In the waste tank of a wet cleaner, a small hood shuts in the suction outlet. Air may enter it only through a float valve below, or the valve can't protect the blower. The hood's open top has to be sealed against the tank's cover.

- Hood rim: 38 × 90.8 mm outside, corners of 18 mm radius, wall 2 mm
- Cover: flat, 3 mm above the rim when shut; its edge then stands on the tank
- Pressure across the seal with the valve shut: up to 18 kPa
- The cover is lifted off daily by hand, and may land a little to one side: its lip has 0.35 mm of play each way in the tank
- Dirty water, splashes
- One in each machine, 4,000 a year

A cover that comes off every day needs a soft seal that closes under little force. I use a ring of closed-cell foam 4 mm thick, which neither lets air through nor soaks up water. The 3 mm gap squeezes it by a quarter. The cover's edge then stands on the tank, so suction holds it there, and squeezes the foam further only as far as the cover bows.

The ring follows the rim's outline but is 4 mm wide, twice the hood's wall. The extra width lies inward, so with the cover in the middle nothing sticks out past the hood. When the cover lands to one side, this width helps only where the foam moves outward; opposite, the foam draws back from the edge. With 0.35 mm each way it draws back by 0.5 mm at most, at a corner, so 1.5 mm of the 2 mm edge still meets foam.

It is die-cut in one piece, without a joint, and glued to the cover. There it lifts clear of the dirty water and can be wiped with the cover.

The part in build123d (millimetres):

```python
"""Separator seal. x and y are the machine's, so the ring's centre lies at (90, 31.6); z = 0 is its underside, which meets the hood's rim."""

import math
from build123d import *

CUT = Mode.SUBTRACT
SHUTTER = (105, -55)
SHUTTER_R = 62
WET_ANGLE = 104
DRY_ANGLE = 200
BALL_AT = (90, 58)


def polar(centre, radius, degrees):
    return centre[0] + radius * math.cos(math.radians(degrees)), centre[1] + radius * math.sin(math.radians(degrees))


def level(z):
    return Plane.XY.offset(z)


def outline(corners, radius=0):
    """A polygon with rounded corners; a third number in a corner is its own radius."""
    points, runs = [Vector(*c[:2]) for c in corners], []
    for k, p in enumerate(points):
        r = corners[k][2] if len(corners[k]) > 2 else radius
        a, b = (points[k - 1] - p).normalized(), (points[(k + 1) % len(points)] - p).normalized()
        half = math.acos(max(-1, min(1, a.dot(b)))) / 2
        runs.append((p + a * (r / math.tan(half)), p + (a + b).normalized() * (r / math.sin(half) - r), p + b * (r / math.tan(half))) if r else (p,))
    edges = []
    for run, following in zip(runs, runs[1:] + runs[:1]):
        edges += [Edge.make_three_point_arc(*run)] if len(run) == 3 else []
        edges += [Edge.make_line(run[-1], following[0])] if (run[-1] - following[0]).length > 1e-5 else []
    face = Face(Wire(edges))
    return face if face.normal_at().Z > 0 else -face


def oblong(centre, a, b, radius=0):
    return outline([(centre[0] + i * a / 2, centre[1] + j * b / 2) for i, j in ((1, 1), (-1, 1), (-1, -1), (1, -1))], radius)


def prism(face, plane, depth, draft=0):
    """A sketch drawn out from a plane; with draft it narrows on its way."""
    face = plane * face if depth > 0 else -(plane * face)
    return Solid.extrude_taper(face, plane.z_dir * depth, draft) if draft else Solid.extrude(face, plane.z_dir * depth)


WET_OUTLET, DRY_OUTLET = (tuple(round(v, 1) for v in polar(SHUTTER, SHUTTER_R, a)) for a in (WET_ANGLE, DRY_ANGLE))


def separator_plan(inset):
    return oblong((WET_OUTLET[0], (WET_OUTLET[1] + BALL_AT[1]) / 2), 38 - 2 * inset, BALL_AT[1] - WET_OUTLET[1] + 38 - 2 * inset, 18 - inset)


with BuildPart() as seal:
    add(prism(separator_plan(0), level(0), 4))
    add(prism(separator_plan(4), level(0), 4), mode=CUT)

result = seal.part
```
